In a prosthetic thumb, this link makes the second segment bend as the first one turns. It joins two pivots 31 mm apart, one on the thumb's fixed block and one on an 8.5 mm arm of the second segment. Each pivot is a brass bush 3.24 mm across and 2.1 mm long, clamped on a shoulder by an M2 screw with a 4 mm head. Nothing stands above the shoulders between the two, and the link swings through about 60°. At full effort the thumb's pad takes 7.5 N, 43 mm from the second joint, while the arm's leverage falls to 7.4 mm, so the link is pushed with up to 44 N. It runs in the open, in sweat and rain, and 50 are needed a year.

A push of 44 N between two parallel pivots needs only a flat strip. With nothing in its way it can be straight, so it is laser-cut from 304 stainless sheet, which stands sweat without a coating for strength's sake, and blackened for looks.

The sheet is 1.5 mm thick, which leaves 0.6 mm of end play on the 2.1 mm bushes. The strip is 3 mm wide: 44 / 4.5 = 10 MPa. Buckling is no concern either, since π² × 193,000 × 0.84 / 31² is about 1,700 N.

The eyes are 6 mm across with bores reamed to 3.3 mm, so they turn on the bushes with 0.06 mm of clearance and keep 1.35 mm of metal all round. The 4 mm screw heads overlap the bores and hold the rod on.

The part in CadQuery (millimetres):

```python
"""Coupling rod."""

import cadquery as cq

ROD_T, ROD_EYE, ROD_BORE = 1.5, 3, 3.3


def rod(length, width):
    """A flat, straight rod with an eye at each end, the first at the origin."""
    eyes = [(0, 0), (length, 0)]
    return (
        cq.Workplane("XY")
        .center(length / 2, 0)
        .rect(length, width)
        .extrude(ROD_T)
        .union(cq.Workplane("XY").pushPoints(eyes).circle(ROD_EYE).extrude(ROD_T))
        .cut(cq.Workplane("XY").pushPoints(eyes).circle(ROD_BORE / 2).extrude(ROD_T))
    )


result = rod(31, 3)
```
